Every tool on our 40 kg robot bolts to this part, and it will see many tool changes. 300 a year.

The outer face follows ISO 9409-1-100-6-M8: 125 mm across, six M8 threads on a 100 mm circle, a 63 H7 recess and an 8 H7 pin hole on the same circle, midway between two threads. That face lies 20 mm ahead of the output face of the last reducer. The output is 68 mm across, with a 24 mm spigot, 4 mm high, and six M6 threads on a 44 mm circle. The reducer's fixed case begins 3 mm behind the output face.

Allow 175 Nm of twist and 650 Nm of tilt at peak. With the wrist bent to 90 degrees, axis 4 tilts the flange with 520 Nm and axis 5, at right angles to it, with 390 Nm; both at once make √(520² + 390²) = 650 Nm. Nothing may stand proud of the tool face. Spatter and dust are usual.

The threads will be used again and again, so I choose 42CrMo4 over a soft steel or aluminium. Nearly everything is round, so it is turned from bar, then counterbored, drilled and blackened.

The 20 mm of depth is fully used in the middle: a 6 mm recess for the tool's pilot, 7 mm to sink the M6 heads and 7 mm under them. That way the reducer's screws hide inside the 63 mm recess. At 650 Nm the hardest-pulled of the six carries 2 × 650 / (6 × 0.022) = 9.8 kN, which a high-strength M6 holds.

The outer disc is 14 mm thick, and the M8 threads go right through it, 1.75 times their diameter. Behind it the part steps down to 80 mm, since only the reducer's screws need metal there. A 24 mm bore fits the spigot and centres the flange.

CAD program (CadQuery, mm):

```python
"""Tool flange. The tool face lies at z = 0 and looks along +z; the reducer's output face is at z = -20."""

import cadquery as cq

HEAD = {6: (10, 5)}  # ISO 4762, class 12.9, all fitted with thread locker
CLEAR = {6: 6.6}  # ISO 273
REDUCER_6_PILOT = 24
FLANGE_T = 20
FLANGE_D = 125
FLANGE_PILOT = 63
TOOL_PIN = [(50, 0)]

# outside steps and pilot bores
body = (
    cq.Workplane("XY", origin=(0, 0, -FLANGE_T))
    .circle(80 / 2)
    .extrude(FLANGE_T - 14)
    .faces(">Z")
    .workplane(origin=(0, 0, 0))
    .circle(FLANGE_D / 2)
    .extrude(14)
    .faces(">Z")
    .workplane(origin=(0, 0, 0))
    .cboreHole(REDUCER_6_PILOT, FLANGE_PILOT, 6)
)

# lead-ins on all but the two inside corners
corners = [(80 / 2, -14), (FLANGE_PILOT / 2, -6)]
body = (
    body.edges("%CIRCLE")
    .filter(lambda e: (round(e.radius(), 3), round(e.Center().z, 3)) not in corners)
    .chamfer(0.5)
)

result = (
    body
    # screws into the reducer, sunk below the pilot's floor
    .faces(">Z")
    .workplane(offset=-6, origin=(0, 0, 0))
    .polarArray(44 / 2, 0, 360, 6)
    .cboreHole(CLEAR[6], HEAD[6][0] + 1, 7)
    # M8 threads for the tool
    .faces(">Z")
    .workplane(origin=(0, 0, 0))
    .polarArray(100 / 2, 30, 360, 6)
    .hole(8)
    # reamed hole for the tool's pin
    .faces(">Z")
    .workplane(origin=(0, 0, 0))
    .pushPoints(TOOL_PIN)
    .hole(8)
)
```
